In a blower's rope starter, two pawls must swing out when the reel starts to turn and fold in when it runs back. This part makes them do so by lagging behind the reel.

Seen from the rear, x right, y up, from the reel's axis:
- The reel turns clockwise when pulled. The part may lag by 22°.
- The pawls pivot on the reel at (18, 0) and (−18, 0), and swing 35° anticlockwise. Each has a peg, 3.6 mm thick; at rest the first peg is at (17, −9), the second diametrically opposite.
- The reel turns on the starter housing's fixed post, which ends in a 12 mm shoulder and an 8 mm neck, 2.05 mm long. On the neck a wave spring presses with 12 N and needs 0.85 mm of that length.
- Teeth in the engine's cup begin at a radius of 28.6 mm.

Dusty, unlubricated; 30,000 a year.

The spring leaves 2.05 − 0.85 = 1.2 mm, so the part is a flat disc of 1.2 mm sheet. Steel DC01 stays flat at that thickness and is blanked and pierced in one stroke, then tumbled and zinc plated against rust.

Its 8.3 mm bore turns freely on the neck. The spring's friction holds the disc back, while the reel carries the pawls on.

Each peg runs in a slot. At rest the peg is at (17, −9). With the pawl out by 35° and the disc lagging by 22°, it is at (17.7, −15.7) on the disc. A straight slot joins the two points, 6.8 mm between centres and 3.8 mm wide, which gives the peg 0.2 mm of play. The second slot lies diametrically opposite.

The disc is 55.2 mm across. That leaves a 2 mm web outside the slots and 1 mm to the cup's teeth.

Upside down, the disc still drops over both pegs, but then its lag holds the pawls in and the starter doesn't catch. Without a mark its faces look alike, so the blanking tool stamps a dot in the front face (z = 0 in the program) at (0, 20), 3 mm across and 0.2 mm deep. The disc is fitted from the front, and lies right when the dot is in sight.

The part in CadQuery (millimetres):

```python
"""Drag plate."""

import math

import cadquery as cq

PAWL_AT = (18, 0)
PAWL_PEG = (-1, -9)
PAWL_SWING = 35
DRAG_LAG = 22
DRAG_T = 1.2
DRAG_R = 27.6
DRAG_BORE = 8.3
DRAG_SLOT = 3.8
MARK_AT = (0, 20)  # a stamped dot, in sight when the disc is fitted the right way up
MARK_D = 3
MARK_DEPTH = 0.2


def turn(angle):
    return cq.Location((0, 0, 0), (0, 0, 1), angle)


SLOT_FROM = cq.Vector(PAWL_AT) + cq.Vector(PAWL_PEG)
SLOT_TO = cq.Vector(
    (
        turn(-DRAG_LAG)
        * cq.Location(cq.Vector(PAWL_AT))
        * turn(PAWL_SWING)
        * cq.Location(cq.Vector(PAWL_PEG))
    ).toTuple()[0]
)

run = SLOT_TO - SLOT_FROM
middle = (SLOT_FROM + SLOT_TO) * 0.5

result = (
    cq.Workplane("XY")
    .circle(DRAG_R)
    .circle(DRAG_BORE / 2)
    .pushPoints([(side * middle.x, side * middle.y) for side in (1, -1)])
    .slot2D(run.Length + DRAG_SLOT, DRAG_SLOT, math.degrees(math.atan2(run.y, run.x)))
    .extrude(DRAG_T)
    .cut(cq.Workplane("XY").center(*MARK_AT).circle(MARK_D / 2).extrude(MARK_DEPTH))
)
```
